The crank of a rotary table has a graduated dial. This ring stands still beside the dial and carries the mark against which it is read.

Positions run along the crank's axis, outwards from the flange the ring sits against.

- Seat: a steel nose, 19.96 mm in diameter, from 0 to 5 mm. The ring must stay put on it, with its mark turned to the top at assembly.
- Flange: 39 mm in diameter, behind the ring.
- Dial: 37 mm in diameter, starting at 5.4 mm. It has 60 lines, each worth 10 minutes of arc, and turns with the crank. It must never rub on the ring.
- Reading: by eye from above, to well within one line.
- No load beyond a knock or a wipe with a rag.
- Cutting oil, coolant and fingers; the mark must stay legible for years.
- 1,500 a year.

The mark has to sit close to the dial's lines, at nearly the same height, and be much finer than their spacing. On a 37 mm dial, 60 lines stand 3.14 x 37 / 60 = 1.9 mm apart. The mark is a V groove 0.2 mm deep with a 60 degree angle, so it is 0.23 mm wide, or little more than a minute of arc.

It is 4 mm long and runs out to the edge that faces the dial. The ring is 4.9 mm long, which leaves a gap of 0.5 mm: near enough to read across, and clear of the turning dial. Its outside is 36 mm, 0.5 mm below the dial's surface.

The 20 mm bore leaves 0.04 mm on the nose. The ring can be turned until the mark is on top, and retaining compound in that gap then fixes it. A chamfer at the inner end of the bore clears the corner at the flange.

It is turned from free-cutting bar and chromed against coolant.

The model, in FreeCAD:

```python
"""Index collar. Z runs along the crank's axis, outwards; the flange's face, 0 in the brief, is at z = 58."""

import math
import FreeCAD as App
import Part
from FreeCAD import Vector

EDGE = 0.5
NOSE_D = 20
RING_TO = 58
COLLAR_D = 36
SLEEVE_TO = 63
TICK_VEE = 60
TICK_DEPTH = 0.2
INDEX_LINE = 4
COLLAR = [
    (NOSE_D / 2, RING_TO + EDGE),
    (NOSE_D / 2 + EDGE, RING_TO),
    (COLLAR_D / 2, RING_TO),
    (COLLAR_D / 2, SLEEVE_TO - 0.1),
    (NOSE_D / 2, SLEEVE_TO - 0.1),
]


def turned(rows):
    points = [Vector(r, 0, z) for r, z in rows]
    outline = Part.Face(Part.makePolygon(points + points[:1]))
    return outline.revolve(Vector(0, 0, 0), Vector(0, 0, 1), 360)


def grooves(d, z, lengths, depth=TICK_DEPTH, vee=TICK_VEE):
    """Evenly spaced V grooves along a rim, from z."""
    half = 2 * depth * math.tan(math.radians(vee / 2))
    points = [
        Vector(d / 2 - depth, 0, z),
        Vector(d / 2 + depth, -half, z),
        Vector(d / 2 + depth, half, z),
    ]
    section = Part.Face(Part.makePolygon(points + points[:1]))
    return [
        section.extrude(Vector(0, 0, length)).rotated(Vector(0, 0, 0), Vector(0, 0, 1), 360 * k / len(lengths))
        for k, length in enumerate(lengths)
    ]


collar = turned(COLLAR)
collar = collar.cut(grooves(COLLAR_D, SLEEVE_TO - 0.1 - INDEX_LINE, [INDEX_LINE]))

result = collar
Part.show(result)
```
